- One side of a drone's landing gear: two legs and the skid between them.
- Datum: ground under the aircraft's centre; x outward, y aft, z up, in mm.
- Each leg enters a socket with a 30.2 bore and 44 deep. Its floor is at (187.7, ±209.2, 514.6), and its axis leans 10.5° outward along a line 39° from x.
- An M4 bolt crosses each socket 28 from its floor, level and square to that line.
- The sockets' axes splay, so the sockets are put on the legs first and then screwed up under the aircraft.
- Skid axis at x = 259, z = 18. Rubber sleeves of 30 bore cover it from y = 120 to 190 on both sides and need it straight there.
- A crossbar's clamp grips each leg between z = 180 and 270.
- Worst landing: 71 kg at 3 g on this side alone, 2.1 kN.
- 200 a year.

Both legs and the skid lie in one leaning plane, so a single tube with two bends makes the whole side, with no joints at the feet where the knocks come.

The socket fixes the outside at 30 mm; the wall is mine. The ground pushes at the two sleeves, 1,045 N each, 112 mm from where the legs' axes meet the skid. If the legs only propped the skid, that would bend it with 117 N m. With a 1.5 mm wall the section modulus is 912 mm³ and the stress 128 MPa, under half the yield of 6061-T6. At the sockets the moment is smaller.

That alloy cracks if bent tightly when hard. The tube is bent in the softer T4 temper over a mandrel, then aged to T6. The bend radius is 68 mm, a little over twice the diameter. Each bend turns nearly 97° and uses up 76 mm of the skid, which leaves it straight to y = 191, just past the sleeves. A larger radius would run into them. The 4.5 mm bolt holes are drilled in a jig after bending, so that they suit the sockets, and the frame is anodised.

CAD program (CadQuery, mm):

```python
"""Leg frame."""

import math
import cadquery as cq

CLEAR = {3: 3.4, 4: 4.5, 5: 5.5, 6: 6.6}  # ISO 273, medium


def sin(degrees):
    return math.sin(math.radians(degrees))


def cos(degrees):
    return math.cos(math.radians(degrees))


def polar(radius, degrees):
    return radius * cos(degrees), radius * sin(degrees)


WHEELBASE, ROTOR_BEARING = 2040, 41.5
ROTOR_X, ROTOR_Y = polar(WHEELBASE / 2, ROTOR_BEARING)
ARM_Z, ARM_ANGLE, ARM_LENGTH = 560, 39, 669  # the length runs from the hinge's mating face to the rotor
ROOT_X, ROOT_Y = ROTOR_X - ARM_LENGTH * cos(ARM_ANGLE), ROTOR_Y - ARM_LENGTH * sin(ARM_ANGLE)
FRAME_H, PLATE_T = 70, 2.5
FRAME_LOW = ARM_Z - FRAME_H / 2
FLOOR_Z = FRAME_LOW - PLATE_T
SOCKET_AT = -74
LEG_D = 30
LEG_WALL = 1.5
LEG_LEAN = 10.5
LEG_BEND_R = 68
SOCKET_FLOOR = 8
SOCKET_BOLT_AT = 36
SLEEVE_WALL = 3
SKID_Z = LEG_D / 2 + SLEEVE_WALL


def spot(place, x=0.0, y=0.0, z=0.0):
    return (place * cq.Location((x, y, z))).toTuple()[0]


LEG_AXIS = cq.Location(
    cq.Plane((SOCKET_AT, 0, 0), (cos(LEG_LEAN), 0, sin(LEG_LEAN)), (sin(LEG_LEAN), 0, -cos(LEG_LEAN)))
)  # z runs down the leg
FRONT, REAR = [
    cq.Location((ROOT_X, sy * ROOT_Y, FLOOR_Z), (0, 0, 1), sy * ARM_ANGLE) * LEG_AXIS for sy in (-1, 1)
]


def on_leg(leg, z):
    """The point of a leg's axis at that height."""
    return spot(leg, z=(FLOOR_Z - z) / cos(LEG_LEAN))


LEG_PATH = [spot(FRONT, z=SOCKET_FLOOR), on_leg(FRONT, SKID_Z), on_leg(REAR, SKID_Z), spot(REAR, z=SOCKET_FLOOR)]

frame = (
    cq.Workplane(cq.Plane(FRONT))
    .workplane(offset=SOCKET_FLOOR)
    .circle(LEG_D / 2)
    .circle(LEG_D / 2 - LEG_WALL)
    .sweep(cq.Wire.makePolygon(LEG_PATH).fillet(LEG_BEND_R))
)

# socket bolts, across each leg
for leg in (FRONT, REAR):
    across = leg * cq.Location((0, 0, SOCKET_BOLT_AT), (1, 0, 0), 90)
    frame = frame.cut(cq.Workplane(cq.Plane(across)).circle(CLEAR[4] / 2).extrude(LEG_D, both=True))

result = frame
```
